A side brush on a floor robot turns at 143 rpm through a small gear train, and this is the tub that holds it. Take the brush's axis as the origin, x toward the motor, and z = 0 on the chassis, which has a hole of 10.8 mm there, 2.5 mm thick. The output gear, 20.7 mm across, spans z 1.9 to 4.7; its shaft, about 6.7 mm thick, runs down through the chassis. Two double gears, 19.7 mm across, turn on 2 mm pins at (11.3, −6) from z 5.6, and at (11.3, 6.5) from z 1.9. The motor's pinion hangs at (22.1, 0.25) from a lid at z 12.5, which is screwed down at (−9.5, ±13.3). Chassis posts for 2.2 mm screws end at z 6, at (−16.5, 0) and (41.5, 0). A jam brings 0.14 N m, or 2 N at the bristles' tips. Hair and grit come from below. 100,000 a year.

I mould the tub in acetal because the output shaft can then run directly in it, without a bush. Its bearing is 7.8 mm long with 0.26 mm of play. It reaches 6 mm down through the chassis as a sleeve, which also places the case in its hole.

At the rim, the wall's inside runs 11.2 mm from the four shafts. With draft and a rounded floor, the largest gear still has about 0.5 mm round it. Walls and floor are 1.6 mm thick.

Each pin is pressed into a boss that ends 0.15 mm below its gear. The boss at (11.3, −6) has to rise past the output gear and would clear it by only 0.2 mm. I cut it back to a radius of 10.9 mm from the brush's axis, which gives about 0.5 mm.

Lugs start at z 6, where the chassis posts end. Two take the lid's screws, and two let longer screws through to the posts.

The model, in build123d:

```python
"""Brush case."""

import math
from build123d import *

CASE_WALL = 1.6
DRAFT, TALL_DRAFT = 1.0, 0.55
SMALL_PILOT = 1.75
SMALL_CLEAR = 2.4
PINION = 12
PIN_D = 2
PIN_GRIP = 0.02
SIDE_CASE_H = 12.5
SIDE_STAGES = [(0.5, 38, 210), (0.5, 38, 90), (0.5, 40, 210)]
SIDE_LUGS, SIDE_FEET, SIDE_LUG_Z = [(-9.5, 13.3), (-9.5, -13.3)], [(-16.5, 0), (41.5, 0)], 6  # the lid's screws, and those that go on into the chassis
SIDE_GEAR_Z = (5.6, 1.9)
SIDE_SHAFT_D = 6.8
SIDE_GEAR_ROOM = 21.8  # across the space in which the output gear turns


def polar(r, angle, about=(0, 0)):
    return about[0] + r * math.cos(math.radians(angle)), about[1] + r * math.sin(math.radians(angle))


def gear_train(stages, pinions, last_angle=0):
    """Each shaft's centre and the angle of one of its teeth, from the motor to the last wheel at the origin."""
    centres, angles = [(0, 0)], [last_angle]
    for (module, count, way), pinion in reversed(list(zip(stages, pinions))):
        centres.insert(0, polar(-module * (pinion + count) / 2, way, centres[0]))
        angles.insert(0, way - (angles[0] - way - 180 - 180 / count) * count / pinion)
    return centres, angles


SIDE_SHAFTS = gear_train(SIDE_STAGES, [PINION] * 3)[0]


def disc(d, at=(0, 0)):
    with BuildSketch() as sketch:
        with Locations(tuple(at)):
            Circle(d / 2)
    return sketch.sketch


def belt(circles, inset=0):
    """The outline of a belt laid anticlockwise round circles (centre, radius); a negative radius presses it in."""
    circles = [(c, r - inset) for c, r in circles]
    ways = [math.degrees(math.atan2(b[1] - a[1], b[0] - a[0]) - math.acos((p - q) / math.dist(a, b)))
            for (a, p), (b, q) in zip(circles, circles[1:] + circles[:1])]
    with BuildSketch() as sketch:
        with BuildLine():
            for k, (c, r) in enumerate(circles):
                sweep = (ways[k] - ways[k - 1]) % 360 - 360 * (r < 0)
                after, next_r = circles[(k + 1) % len(circles)]
                ThreePointArc(*(polar(r, ways[k - 1] + sweep * f, c) for f in (0, 0.5, 1)))
                Line(polar(r, ways[k], c), polar(next_r, ways[k], after))
        make_face()
    return sketch.sketch


def tapered(sketch, z0, z1, draft=DRAFT):
    """The solids that have the sketch's size at z0 and narrow toward z1; a negative draft widens them."""
    solids = []
    for face in [face for one in (sketch if isinstance(sketch, list) else [sketch]) for face in one.faces()]:
        solid = Solid.extrude(face.moved(Location((0, 0, z0))), (0, 0, z1 - z0))
        sides = [side for side in solid.faces() if abs(side.normal_at().Z) < 0.5]
        solids.append(solid.draft(sides, Plane((0, 0, z0), z_dir=(0, 0, z1 - z0)), draft) if draft else solid)
    return solids


def pad(sketch, z0, z1, draft=DRAFT):
    add(tapered(sketch, z0, z1, draft))


def pocket(sketch, z0, z1, draft=DRAFT):
    add(tapered(sketch, z0, z1, draft), mode=Mode.SUBTRACT)


def bosses(d, z0, z1, places=((0, 0),), draft=DRAFT):
    """Round posts from z0, d across at their tip."""
    pad([disc(d, at) for at in places], z1, z0, -draft)


def holes(d, z0, z1, places=((0, 0),), draft=0):
    pocket([disc(d, at) for at in places], z0, z1, draft)


def seat(d, mouth, floor, places=((0, 0),), lead=1):
    """Straight bores with a lead-in of 15 degrees at the mouth."""
    holes(d, mouth, floor, places)
    holes(d, mouth + math.copysign(lead, floor - mouth), mouth, places, -15)


def roots(*levels, height=1, solid=None):
    """The inside corners where walls of that height or more stand on, or hang from, the flat faces at these levels."""
    skin = solid.faces() if solid else faces()
    floors = [face for face in skin.filter_by(Plane.XY) if any(abs(face.center().Z - z) < 1e-3 for z in levels)]
    walls = [(face.bounding_box(), set(face.edges())) for face in skin]
    corners = []
    for floor in floors:
        z, up = floor.center().Z, floor.normal_at().Z > 0
        rising = [edges for box, edges in walls if (box.max.Z - z if up else z - box.min.Z) >= height]
        corners += [edge for edge in floor.edges() if any(edge in edges for edges in rising)]
    return ShapeList(corners)


SIDE_OUTLINE = [(SIDE_SHAFTS[k], 12.8) for k in (3, 1, 0, 2)]
SIDE_PINS = SIDE_SHAFTS[1:3]


def side_lugs():
    """From each screw of a side brush's gear case toward the shaft at its end of the case."""
    shafts = [min(SIDE_SHAFTS[::3], key=lambda shaft: math.dist(shaft, at)) for at in SIDE_LUGS + SIDE_FEET]
    return [belt([(at, 2.5), (((at[0] + x) / 2, (at[1] + y) / 2), 3)]) for at, (x, y) in zip(SIDE_LUGS + SIDE_FEET, shafts)]


with BuildPart() as case:
    pad(belt(SIDE_OUTLINE), SIDE_CASE_H, 0)
    pad(side_lugs(), SIDE_CASE_H, SIDE_LUG_Z)
    pocket(belt(SIDE_OUTLINE, CASE_WALL), SIDE_CASE_H, CASE_WALL)
    for at, z in zip(SIDE_PINS, SIDE_GEAR_Z):
        bosses(4.3, 1, z - 0.15, [at])
    fillet(roots(CASE_WALL), CASE_WALL / 2)
    pocket(disc(SIDE_GEAR_ROOM) & disc(7, SIDE_PINS[0]), SIDE_GEAR_Z[0], CASE_WALL)  # the output gear passes the tall boss
    bosses(SIDE_SHAFT_D + 3.6, 0, -6)
    bosses(SIDE_SHAFT_D + 3, 1, SIDE_GEAR_Z[1] - 0.1, draft=0)
    holes(SIDE_SHAFT_D + 0.25, 2, -6, draft=TALL_DRAFT)
    for at, z in zip(SIDE_PINS, SIDE_GEAR_Z):
        seat(PIN_D - PIN_GRIP, z - 0.15, 0, [at], 0.3)
    holes(SMALL_PILOT, SIDE_LUG_Z, SIDE_CASE_H, SIDE_LUGS)
    holes(SMALL_CLEAR, SIDE_LUG_Z, SIDE_CASE_H, SIDE_FEET)

result = case.part
```
